In a turbomolecular pump, rings stacked inside the casing hold the stator discs. Gas creeps into the narrow gap behind the stack, and this ring, low in the stack, must also let it back to the blades.
- z = 0 is the top of the ring below: bore 403, with a step 413.8 across and 2.4 high.
- A split stator disc, 0.8 thick and 413.8 across, lies on it and must be gripped.
- The next disc lies at z = 14, under a ring whose skirt has bore 414 and reaches down 2.
- Rotor: 400 across, its blades at z = 6.5 to 12.5, running gap 1.5.
- Casing bore: 424.
- Clamping force: 60 kN, metal to metal. High vacuum, 80 C.
- Yearly need: 200.

The ring does three jobs: it sets a height, centres its neighbours and vents the gap. I turn it from 6061 ring stock, so that seat, step and skirt come true to each other, and then drill it.

The bore is 403 mm, 1.5 mm clear of the rotor, and the outside is 422, which leaves a 1 mm gap to the casing for gas to flow along. A recess 0.8 mm deep takes the stator's rim. The skirt below it runs 2 mm down over the neighbour's 2.4 mm step, so it never bottoms and the clamp force goes through the rim. The narrowest face, 403 to 413 mm, carries 60,000/6,400 = 9 MPa.

Six 6 mm radial holes at z = 6 open across the gap between the stator and the moving blades, which carry the gas away. Their edges stay clear of the recess and the upper step.

CAD program (FreeCAD, mm):

```python
"""Vent spacer. Its holes pump out the gap behind the stack, and return the gas that creeps up there to the blades, far below the inlet."""

import FreeCAD as App
import Part
from FreeCAD import Vector

PLAY = 0.2

OUTLET_HEIGHT = 6
OUTLET_ROOM = 5
ROTOR_D = 400
GAP = 1.5
SPACER_BORE = ROTOR_D + 2 * GAP
SPACER_D = 422
RIM_D = 414
SHEET_T = 0.8
NEST = 2.4
SKIRT = 2
PUMP_OUT_D = 6
PUMP_OUT_Z = 6


def rise(room, height):
    return room + height + 2 * GAP


def radial(d, length, count, z):
    """Pins for holes round a cylinder, from its axis outward."""
    pin = Part.makeCylinder(d / 2, length, Vector(0, 0, z), Vector(1, 0, 0))
    return [pin.rotated(Vector(0, 0, 0), Vector(0, 0, 1), 360 * k / count) for k in range(count)]


def turned(*corners):
    """Revolves a half section; a corner is (diameter, z)."""
    points = [Vector(d / 2, 0, z) for d, z in corners]
    half = Part.Face(Part.makePolygon(points + points[:1]))
    return half.revolve(Vector(0, 0, 0), Vector(0, 0, 1), 360)


def make_stack_ring(rim, height):
    """Its recess pinches a stator's rim on the ring below, and its skirt centres on that ring's step."""
    step_d = RIM_D - PLAY
    chamfer = 0.4
    return turned((RIM_D, -SKIRT), (SPACER_D, -SKIRT), (SPACER_D, height - NEST), (step_d, height - NEST),
                  (step_d, height - chamfer), (step_d - 2 * chamfer, height),
                  (SPACER_BORE, height), (SPACER_BORE, rim), (RIM_D, rim))


def make_outlet_spacer():
    return make_stack_ring(SHEET_T, rise(OUTLET_ROOM, OUTLET_HEIGHT))


PUMP_OUTS = radial(PUMP_OUT_D, SPACER_D, 6, PUMP_OUT_Z)

spacer = make_outlet_spacer().cut(PUMP_OUTS)

result = spacer
Part.show(result)
```
